- Holds a free-turning disc blade and slides up and down between two frame sides. Heights are from the blade's axle.
- Frame sides 50 mm apart, each with a vertical groove 8.1 mm wide; groove floors 55.6 mm apart. Two parallel keys, 8 × 7 × 32 mm, pressed into this part, run there. They must be removable.
- Axle 6 × 45 mm, locked by an M4 set screw. The blade unit is 29.9 mm long over its bushes; blade radius 16 mm.
- An M12 screw from above lifts the part by its head, 18 mm across and 12 mm high. A spring presses on top through a 24 mm washer. The part must be able to rise 3 mm against the spring.
- At the lowest setting a roller's rim passes 7.8 mm below the axle.
- Covers front and rear, 38 mm apart.
- 555 N upward at the axle, 300 N along the cable. 3,000 a year.

An inverted U gives the blade a leg on each side and the screw a bridge on top. Screw head, blade and 3 mm of rise need 31 mm from axle to head seat; I give 34.5 mm, so 3.5 mm remains at full rise.

The bridge is 10 mm thick, with a recess 3 mm deep for the head. 555 N over 39.5 mm between leg centres makes about 27 MPa at its weakest section. The throat is 30 mm wide, just over the blade unit, and chamfers inside the leg ends lead that unit in. The legs end 6 mm below the axle, 1.8 mm clear of the roller.

At 49 mm wide the body never rubs the frame. Only the keys do. Their ways are 3.8 mm deep, which puts the keys' backs 55.4 mm apart, 0.1 mm from each floor. A 4 mm cross hole behind them lets a short pin press them out from the throat.

Sawn 6061 extrusion is milled, and both axle bores are reamed in line.

The part in FreeCAD (millimetres):

```python
"""Carrier. An inverted U about the blade's axle."""

import FreeCAD as App
import Part
from FreeCAD import Vector

TIGHT = 0.01
FRAME_W = 80
UPRIGHT_T = 15
GROOVE_DEEP = 2.8
INNER_X = FRAME_W / 2 - UPRIGHT_T
CARRIER_W, CARRIER_D, CARRIER_TOP, BRIDGE_T, THROAT_W, THROAT_R = 49, 30, 41.5, 10, 30, 0.5  # heights from the axle
AXLE_D = 6
LEG_END = 6
LEG_CHAMFER = 1
M4 = 4
AXLE_SCREW_X = (CARRIER_W + THROAT_W) / 4
SCREW_CLEAR, HEAD_RECESS_D, HEAD_RECESS = 13, 20, 3
KEY_W, KEY_H, KEY_L, KEY_Z = 8, 7, 32, 20.5  # parallel key, DIN 6885 A
KEYWAY_W, KEYWAY_L = KEY_W - 3 * TIGHT, KEY_L - 3 * TIGHT  # P9
KEY_PLAY = 0.1  # a side, between a key's back and its groove's floor
KEY_X = INNER_X + GROOVE_DEEP - KEY_H - KEY_PLAY
KNOCK_OUT_D, KNOCK_OUT_Z = 4, 12.5

X, Y, Z = Vector(1, 0, 0), Vector(0, 1, 0), Vector(0, 0, 1)

ceiling = CARRIER_TOP - BRIDGE_T
outer, inner = CARRIER_W / 2, THROAT_W / 2
section = [
    (-outer, -LEG_END),
    (-inner - LEG_CHAMFER, -LEG_END),
    (-inner, -LEG_END + LEG_CHAMFER),
    (-inner, ceiling),
    (inner, ceiling),
    (inner, -LEG_END + LEG_CHAMFER),
    (inner + LEG_CHAMFER, -LEG_END),
    (outer, -LEG_END),
    (outer, CARRIER_TOP),
    (-outer, CARRIER_TOP),
]
points = [Vector(x, -CARRIER_D / 2, z) for x, z in section]
part = Part.Face(Part.makePolygon(points + points[:1])).extrude(Y * CARRIER_D)
throat_corners = [
    e for e in part.Edges
    if abs(abs(e.CenterOfMass.x) - inner) < 1e-3 and abs(e.CenterOfMass.z - ceiling) < 1e-3
]
part = part.makeFillet(THROAT_R, throat_corners)

screw_hole = Part.makeCylinder(SCREW_CLEAR / 2, BRIDGE_T, Z * ceiling, Z)
head_recess = Part.makeCylinder(HEAD_RECESS_D / 2, HEAD_RECESS, Z * ceiling, Z)
axle_screw = Part.makeCylinder(M4 / 2, CARRIER_D / 2, X * AXLE_SCREW_X, Y)
axle = Part.makeCylinder(AXLE_D / 2, CARRIER_W, Vector(-outer, 0, 0), X)
knock_out = Part.makeCylinder(KNOCK_OUT_D / 2, CARRIER_W, Vector(-outer, 0, KNOCK_OUT_Z), X)

r = KEYWAY_W / 2
low, high = KEY_Z - KEYWAY_L / 2, KEY_Z + KEYWAY_L / 2
a = Vector(KEY_X, r, low + r)
b = Vector(KEY_X, r, high - r)
c = Vector(KEY_X, -r, high - r)
d = Vector(KEY_X, -r, low + r)
slot = Part.Wire([
    Part.LineSegment(a, b).toShape(),
    Part.Arc(b, Vector(KEY_X, 0, high), c).toShape(),
    Part.LineSegment(c, d).toShape(),
    Part.Arc(d, Vector(KEY_X, 0, low), a).toShape(),
])
keyway = Part.Face(slot).extrude(X * KEY_H)

for tool in (screw_hole, head_recess, axle_screw, axle, knock_out, keyway, keyway.mirror(Vector(), X)):
    part = part.cut(tool)

result = part.removeSplitter()
Part.show(result)
```
